Three padded glass spheres of about 17 kg each ride in a row on a lander's ladder frame. This part seats them and holds the rails apart. It works bare in sea water; 6 a year.

Datum: frame centre, y toward the head.

- Rails: 55 high, inner faces 420 apart, outer faces 470 apart, tops level. Room along y: −795 to 840.
- Spheres at y = −480, 5 and 440. Each cover hangs through, 383 across below its flange.
- Per sphere, four M8 bolts at (±170, ±170) clamp the flange down. Eight more M8 heads with 16 mm washers hang under the flange on a 430 circle, 30° either side of the x and y axes.
- A plastic block: M6 at x = ±85, y = −237.5.
- Cable clips, M5: (−194, 222), (−194, −684), (−195, −237.5).
- A welded sonar bracket, 128 wide, stands at x = −158 with its front at y = 700.

One sheet can be seat, tie and cable tray together, so I cut it from 3 mm 5052 and weld it onto the rails. It is 464 wide, which leaves 3 mm of each rail's top free at the outside for the weld.

The seats are 388 across: 2.5 mm clear all round the covers, with 38 mm of plate left at each side, 22 of it on the rail. The hanging bolt heads get 19 mm holes, otherwise the flanges would rock on them. Clamping bolts have 9 mm holes.

Both ends fold down 57 mm between the rails as cross bars, 419 wide to slip into the 420 gap. They stiffen a sheet that is mostly holes and keep the ladder square. The plate runs from y = −715 to 712, so the bracket's foot stands on flat metal just before the bend. A notch 170 wide lies between the last seat and the head cross bar.

The part in CadQuery (millimetres):

```python
"""Deck plate. Its top is z = 0. Both ends fold down between the rails as cross bars."""

from math import cos, radians, sin
import cadquery as cq

FRAME_W = 470
RAIL_W = 25
RAIL_IN = FRAME_W / 2 - RAIL_W
DECK_T, DECK_BEND, DECK_W, DECK_ENDS, DECK_DROP, SEAT_D = 3, 4, 464, (-715, 712), 57, 388  # seats under the covers
DECK_NOTCH, DECK_NOTCH_R, CROSS_BAR_W = 170, 4, 26
HOLE = {3: 3.4, 4: 4.5, 5: 5.5, 6: 6.6, 8: 9, 12: 13.5}
BOLT_R = 215
CORNER_BOLT = 170
BOLT_POCKET = 19
SPHERE_Y = (-480, 5, 440)
LINK_Y = (SPHERE_Y[0] + SPHERE_Y[1]) / 2
LINK_BASE_SCREW = 85
INLINE_X = -215
CLIPS = ((-214, 222), (-214, -684))
CLIP_REACH = 20
DOWN = (True, True, False)


def polar(r, az):
    return r * cos(radians(az)), r * sin(radians(az))


def block(width, length, height, bend, top):
    """A block between the deck's ends, with its two upper cross edges rounded."""
    return (
        cq.Workplane("XY")
        .box(width, length, height, centered=DOWN)
        .edges(">Z and |X")
        .fillet(bend)
        .translate((0, sum(DECK_ENDS) / 2, top - height))
    )


RING_BOLTS = [polar(BOLT_R, az) for az in range(0, 360, 30) if az % 90]
CORNER_BOLTS = [(x * CORNER_BOLT, y * CORNER_BOLT) for x in (-1, 1) for y in (-1, 1)]
CLIP_SCREWS = [(x + CLIP_REACH, y) for x, y in (*CLIPS, (INLINE_X, LINK_Y))]

length = DECK_ENDS[1] - DECK_ENDS[0]
width = 2 * (RAIL_IN - 0.5)
wing = length - 2 * (DECK_T + DECK_BEND + 2)

# bent sheet, with the wings that lie on the rails
deck = block(width, length, DECK_DROP, DECK_BEND + DECK_T, 0).cut(
    block(width, length - 2 * DECK_T, DECK_DROP - DECK_T, DECK_BEND, -DECK_T)
)
deck = deck.union(
    cq.Workplane("XY")
    .box(DECK_W, wing, DECK_T, centered=DOWN)
    .translate((0, sum(DECK_ENDS) / 2, -DECK_T))
)

notch = (
    cq.Workplane("XY")
    .box(DECK_NOTCH, SEAT_D / 2, DECK_T, centered=DOWN)
    .edges("|Z")
    .fillet(DECK_NOTCH_R)
    .translate((0, DECK_ENDS[1] - CROSS_BAR_W - SEAT_D / 4, -DECK_T))
)

result = (
    deck.pushPoints([(0, y) for y in SPHERE_Y])
    .circle(SEAT_D / 2)
    .cutBlind(-DECK_T)
    .pushPoints([(x, y + dy) for y in SPHERE_Y for x, dy in RING_BOLTS])
    .circle(BOLT_POCKET / 2)  # clears the bolt heads that hang under the cover's flange
    .cutBlind(-DECK_T)
    .pushPoints([(x, y + dy) for y in SPHERE_Y for x, dy in CORNER_BOLTS])
    .circle(HOLE[8] / 2)
    .cutBlind(-DECK_T)
    .cut(notch)
    .pushPoints([(-LINK_BASE_SCREW, LINK_Y), (LINK_BASE_SCREW, LINK_Y)])
    .circle(HOLE[6] / 2)
    .cutBlind(-DECK_T)
    .pushPoints(CLIP_SCREWS)
    .circle(HOLE[5] / 2)
    .cutBlind(-DECK_T)
)
```
